A hydraulic rotator hangs in a welded steel cage and turns piles with 5,000 Nm. It has two mounting ears, on opposite sides, and each is held up against one of these parts. Datum: the rotator's axis.

Each ear is 24 mm thick, with a flat top and two 17.5 mm holes, 153 mm from the axis and 15.5 mm either side of the ear's middle. It is 62 mm wide and reaches out to 167 mm. The cage's front and rear plates have their inner faces 64 mm apart. Its side web's inner face is 168 mm from the axis. The rotator's screw bosses reach out to 131 mm and stand 4 mm above the ear's top.

Torque pushes each ear sideways with 16.3 kN, and pulling on a pile loads both together with up to 10 kN downward. Wet, with shocks. We need 80 a year, two per machine.

This part has to be a solid thread for two large screws from below, since there is no good place for nuts inside the cage. M16 suits the ear's holes. In 20 mm of steel the thread is 1.25 diameters deep.

The torque should be held by friction, not by the screws' shanks. Two screws at 70 kN each and a friction of 0.15 hold 21 kN, and still 20 under the pull, against 16.3.

Flat bar of 35 x 20 mm fits between web and rotator: it reaches from 168 mm in to 133, which clears the screw bosses by 2 mm. So the piece is S355 bar, sawn 64 mm long to fill the space between the cage's plates, where it is welded to both and to the web, along its top edges only. The ear below comes within 1 mm of all three, so a bead underneath would hold it off its seat.

Nothing else is machined. The two holes are tapped after welding, so the heat cannot spoil the threads.

The part in CadQuery (millimetres):

```python
"""Yoke tie."""

import cadquery as cq

YOKE_IN = 32
WEB_LINE, WEB_T = [(174, 38), (174, 109), (152, 150), (63, 214)], 6
TIE_IN = 133
TIE_T = 20
EAR_SCREWS = [(153, y) for y in (-15.5, 15.5)]

tie = (
    cq.Workplane("XY")
    .moveTo(TIE_IN, -YOKE_IN)
    .lineTo(WEB_LINE[0][0] - WEB_T, -YOKE_IN)
    .lineTo(WEB_LINE[0][0] - WEB_T, YOKE_IN)
    .lineTo(TIE_IN, YOKE_IN)
    .close()
    .pushPoints(EAR_SCREWS)
    .circle(16 / 2)
    .extrude(TIE_T)
)

result = tie
```
